Motor leads come out of a robot's elbow housing through a round opening about 45 mm across, which has to be closed round them. The opening lies in a flat machined boss, 70 mm across, with three M4 threads on a 60 mm circle. The leads form a bundle 18 mm thick, held by a bought split rubber grommet that snaps into a 40 mm hole; its lip is 45 mm across. The plugs are already on the leads when the closure is fitted, and must pass through it. Expect spatter and dust. We need 600 a year.

With the plugs already fitted, the closure has to thread over them first and grip the cables afterwards. A flat disc with the grommet's 40 mm hole does that: the plugs pass the open hole, then the split grommet goes round the bundle.

The disc is 2 mm mild steel, laser-cut. It carries only the grommet, so nothing thicker is needed. At 72 mm it covers the edge of the 70 mm boss by 1 mm. Three 4.5 mm holes on the 60 mm circle keep almost 4 mm of metal to the rim. Low button heads there stay more than 3 mm clear of the grommet's lip. It is powder coated.

The part in CadQuery (millimetres):

```python
"""Elbow lid."""

import math
import cadquery as cq


def ring(circle, count, start=0):
    """Evenly spaced places on a circle of that diameter."""
    return [polar(circle / 2, start + 360 * k / count) for k in range(count)]


def polar(radius, angle):
    return radius * math.cos(math.radians(angle)), radius * math.sin(math.radians(angle))


CLEAR = {3: 3.4, 4: 4.5, 5: 5.5, 6: 6.6, 8: 9, 10: 11, 12: 13.5, 14: 15.5}
THIN = 2
LID_SCREWS = ring(60, 3, 90)

plate = (
    cq.Workplane("XY")
    .circle(36)
    .circle(40 / 2)
    .pushPoints(LID_SCREWS)
    .circle(CLEAR[4] / 2)
    .extrude(THIN)
)

result = plate
```
